At the bottom of a screw jack, this foot holds the screw's two angular contact bearings, each 35 mm outside and 11 mm wide, and passes a thrust of up to 7.6 kN down into a 10 mm base plate with a 50 mm hole. Heights count from the plate's top: the bearings sit from −15 to +7 mm and must be held both ways, a spacer of 21 mm diameter on the screw leaves them downwards, and a belt pulley begins at −24 mm. A guide tube, 80 mm outside and 62 mm in bore, stands on the foot in line with the screw, and four M5 screws on a 71 mm circle come up from below into the tube. Indoor use, 600 a year.

Screw and guide tube must share one axis, or the jack binds. So the bearing bore and the tube's pilot are turned in one chucking, from C45.

A flange of 80 mm diameter, 6 mm thick, rests on the base plate and carries the tube. Below it a 49.96 mm spigot fills the plate's hole and goes down to −18 mm. Above it a 61.96 mm pilot, 5 mm high, centres the tube. The 35 mm bore runs through both, which saves height.

At the bottom a lip 3 mm thick carries the thrust: 7,600 / (π × 35 × 3) = 23 MPa in shear. Its 29 mm hole gives the turning spacer 4 mm of room all round. Above the bearings a groove of 37 mm diameter, 1.6 mm wide, takes a circlip, which holds the bearings against an upward pull. Four 5.5 mm holes let the tube's screws pass, so the same screws clamp foot and tube to the plate.

CAD program (FreeCAD, mm):

```python
"""Jack foot."""

from math import cos, radians, sin

import FreeCAD as App
import Part
from FreeCAD import Vector

CLEAR = {3: 3.4, 4: 4.5, 5: 5.5, 6: 6.6, 8: 9}
LEAD_IN = 0.5
PILOT_PLAY = 0.04
BASE_Z = 24
BASE_T = 8
FLOOR = BASE_Z + BASE_T
RAIL_H = 45
RAIL_TOP = FLOOR + RAIL_H  # underside of the 10 mm plate, above the floor
LIFT_BASE_T = 10
LIFT_Z = RAIL_TOP + LIFT_BASE_T
JACK_D = 80
JACK_BORE = 62
JACK_PCD = 71
FOOT_D, FOOT_DOWN, FOOT_FLANGE, FOOT_PILOT, FOOT_LIP_D, FOOT_LIP = 50, 18, 6, 5, 29, 3
JACK_BEARING, FOOT_GROOVE = (15, 35, 11), (37, 1.6)  # 7202 B and DIN 472 35
JACK_SEAT = LIFT_Z - FOOT_DOWN + FOOT_LIP
JACK_CLIP = JACK_SEAT + 2 * JACK_BEARING[2]


def polar(r, angle, centre=(0, 0)):
    return centre[0] + r * cos(radians(angle)), centre[1] + r * sin(radians(angle))


def circle(pcd, count, start=0, centre=(0, 0)):
    return [polar(pcd / 2, start + 360 * k / count, centre) for k in range(count)]


JACK_SCREWS = circle(JACK_PCD, 4, 45)


def disc(d, z0, z1, spots=((0, 0),)):
    return [Part.makeCylinder(d / 2, z1 - z0, Vector(x, y, z0)) for x, y in spots]


def half_section(points):
    """The half section of a round piece, from (diameter, z) corners."""
    corners = [Vector(d / 2, 0, z) for d, z in points]
    return Part.Face(Part.makePolygon(corners + corners[:1]))


def turn(points):
    return half_section(points).revolve(Vector(0, 0, 0), Vector(0, 0, 1), 360)


c, seat_d, top, clip = LEAD_IN, JACK_BEARING[1], FOOT_FLANGE + FOOT_PILOT, JACK_CLIP - LIFT_Z
spigot_d, pilot_d = FOOT_D - PILOT_PLAY, JACK_BORE - PILOT_PLAY
part = turn([(FOOT_LIP_D, -FOOT_DOWN), (spigot_d - 2 * c, -FOOT_DOWN), (spigot_d, c - FOOT_DOWN), (spigot_d, 0), (JACK_D, 0), (JACK_D, FOOT_FLANGE),
             (pilot_d, FOOT_FLANGE), (pilot_d, top - c), (pilot_d - 2 * c, top), (seat_d + 2 * c, top), (seat_d, top - c),
             (seat_d, FOOT_LIP - FOOT_DOWN), (FOOT_LIP_D, FOOT_LIP - FOOT_DOWN)])
part = part.cut(disc(FOOT_GROOVE[0], clip, clip + FOOT_GROOVE[1]))
part = part.cut(disc(CLEAR[5], 0, FOOT_FLANGE, JACK_SCREWS))

result = part
Part.show(result)
```
